- One half of the tilting shell round a drone's cameras; it also carries the camera cradle.
- Datum: ball centre; x forward, z up, tilt axis y. This half lies on the -y side.
- Other half: meets it at y 0 with a 0.2 mm gap, joined by two 2.2 mm tapping screws at radius 67, at -68° and 110° from x toward z. A 2.5 mm foam cord seals the back.
- Side: a fixed cheek of 75.5 mm radius begins at y -56.3.
- Cradle: three M2.5 inserts on radius 27.5 at 90°, 210° and 330°, faces at y -52.5. Its 30 mm bearing boss reaches y -55.5.
- Front plate: 78 mm wide, 122 mm high, round ends, middle at z 2. A flange reaches 2.5 mm further all round and is bonded behind the shell with elastic sealant.
- Rear: a 76 mm heat sink lies at x -64, with four screws on radius 33.5; two fall on this half, at z ±16.8.
- Landing: 65 N from the cameras. Rain. 200 a year.

This shell has a sphere outside and mounts, seats and a seal groove inside. PA12 powder printing makes all that at once, without moulds, and is light.

The outside follows the cheek's 75.5 mm radius, so the ball looks whole. The side stops at y -55.5 and turns 0.8 mm clear of the cheek. Most of the wall is 1.5 mm. Where the cradle is screwed on it is 3 mm, so the 1.5 mm deep screw seats still leave 1.5 mm under the heads.

At the seam a thicker rim holds the groove, 3 mm wide and 1.5 mm deep, with 1.2 mm of nylon round it. With the gap the cord has 1.7 mm of room and is squeezed by about a third. The joining screws sit in deep counterbores and clamp 5 mm of material.

At the rear a flat ledge, 1.5 mm thick round a 60 mm opening, beds the sink in sealant. Bosses 6 mm across give its screws their depth. The front is cut 0.25 mm larger than the plate.

The part in CadQuery (millimetres):

```python
"""Band right."""

import math
import cadquery as cq

JOINT_D = 60
JOINT_NOSE_D = 30
JOINT_NOSE = 3
JOINT_SCREW_R = 27.5
MOUNT_ANGLES = (90, 210, 330)
BALL_R = 75.5
BALL_WALL = 1.5
BAND_Y = 55.5
BAND_SCREW_R, BAND_SCREW_ANGLES, BAND_SCREW_SEAT = 67, (-68, 110), 5
BEZEL_W, BEZEL_Z = 78, (-20, 24)
SINK_X = -64
SINK_WAY, SINK_LEDGE, SINK_BOSS, SINK_SCREW_R, SINK_SCREW_ANGLES = 60, 1.5, (6, 7), 33.5, (30, 150, 210, 330)
CORD_R = 72.8
CORD_GROOVE = (3, 1.5)
CORD_ANGLES = (65, 149, 211, 301)
MOUNT_SEAT = 1.5  # the heads of the cradle's three screws are sunk this deep
SCREW_HOLE = 2.5
RIM_H = CORD_GROOVE[1] + 1.2


def around(r, angles):
    return [(r * math.cos(math.radians(a)), r * math.sin(math.radians(a))) for a in angles]


MOUNTS = around(JOINT_SCREW_R, MOUNT_ANGLES)
BAND_SCREWS = around(BAND_SCREW_R, BAND_SCREW_ANGLES)
SINK_SCREWS = around(SINK_SCREW_R, SINK_SCREW_ANGLES)


def side_of_ball(y=0):
    """Z points out along the tilt axis, X ahead."""
    return cq.Workplane("XZ", origin=(0, -y, 0))


def sink(z=0):
    """In the ledge that the sink lies on; its X is the tilt axis."""
    return cq.Workplane(cq.Plane((SINK_X - z, 0, 0), (0, 1, 0), (-1, 0, 0)))


def bezel(grow):
    width = BEZEL_W + 2 * grow
    return (
        cq.Workplane("YZ", origin=(20, 0, sum(BEZEL_Z) / 2))
        .slot2D(BEZEL_Z[1] - BEZEL_Z[0] + width, width, 90)
        .extrude(BALL_R)
    )


def ball(r):
    """A sphere with its poles on the tilt axis and its seam at the back."""
    return cq.Workplane(cq.Plane((0, 0, 0), (-1, 0, 0), (0, 1, 0))).sphere(r)


rim = (
    side_of_ball(0.1)
    .circle(BALL_R - BALL_WALL / 2)
    .circle(CORD_R - CORD_GROOVE[0] / 2 - 1.2)
    .extrude(RIM_H)
    .cut(bezel(2.8))
)

room = (
    ball(BALL_R - BALL_WALL)
    .intersect(cq.Workplane("XY").box(200, 2 * (BAND_Y - BALL_WALL), 200))
    .cut(side_of_ball(BAND_Y - JOINT_NOSE).circle(JOINT_D / 2 + 2).extrude(JOINT_NOSE))
    .cut(side_of_ball().pushPoints(BAND_SCREWS).circle(4).extrude(BAND_Y, both=True))
    .cut(sink(-SINK_LEDGE).circle(BALL_R).extrude(BALL_R + SINK_LEDGE))
    .cut(sink().pushPoints(SINK_SCREWS).circle(SINK_BOSS[0] / 2).extrude(-SINK_BOSS[1]))
)

band = (
    ball(BALL_R)
    .intersect(side_of_ball(0.1).rect(200, 200).extrude(BAND_Y - 0.1))
    .cut(room)
    .union(rim)
    .union(side_of_ball().pushPoints(BAND_SCREWS).circle(3).extrude(BAND_SCREW_SEAT))
    .cut(bezel(0.25))
    .cut(sink().circle(BALL_R).extrude(BALL_R))
)

# joint nose and sink
band = (
    band
    .cut(side_of_ball(BAND_Y).circle((JOINT_NOSE_D + 0.3) / 2).extrude(-4))
    .cut(sink().circle(SINK_WAY / 2).extrude(-SINK_BOSS[1]))
    .cut(sink().pushPoints(SINK_SCREWS).circle(1.8 / 2).extrude(-(SINK_BOSS[1] - 1)))
)

# screws of the cradle and of the band
band = (
    band
    .cut(side_of_ball(BAND_Y).pushPoints(MOUNTS).circle(2.9 / 2).extrude(-4))
    .cut(side_of_ball(BAND_Y).pushPoints(MOUNTS).circle(5.2 / 2).extrude(-MOUNT_SEAT))
    .cut(side_of_ball(BAND_Y).pushPoints(BAND_SCREWS).circle(SCREW_HOLE / 2).extrude(-BAND_Y))
    .cut(side_of_ball(BAND_Y).pushPoints(BAND_SCREWS).circle(4.6 / 2).extrude(-(BAND_Y - BAND_SCREW_SEAT)))
)

# swept round the ball's back between two angles from the line of sight
groove = (
    cq.Workplane("XY")
    .center(CORD_R, -0.1)
    .rect(CORD_GROOVE[0], 2 * CORD_GROOVE[1])
    .revolve(CORD_ANGLES[-1] - CORD_ANGLES[0], (-CORD_R, 0, 0), (-CORD_R, -1, 0))
    .rotate((0, 0, 0), (0, -1, 0), CORD_ANGLES[0])
)

result = band.cut(groove)
```
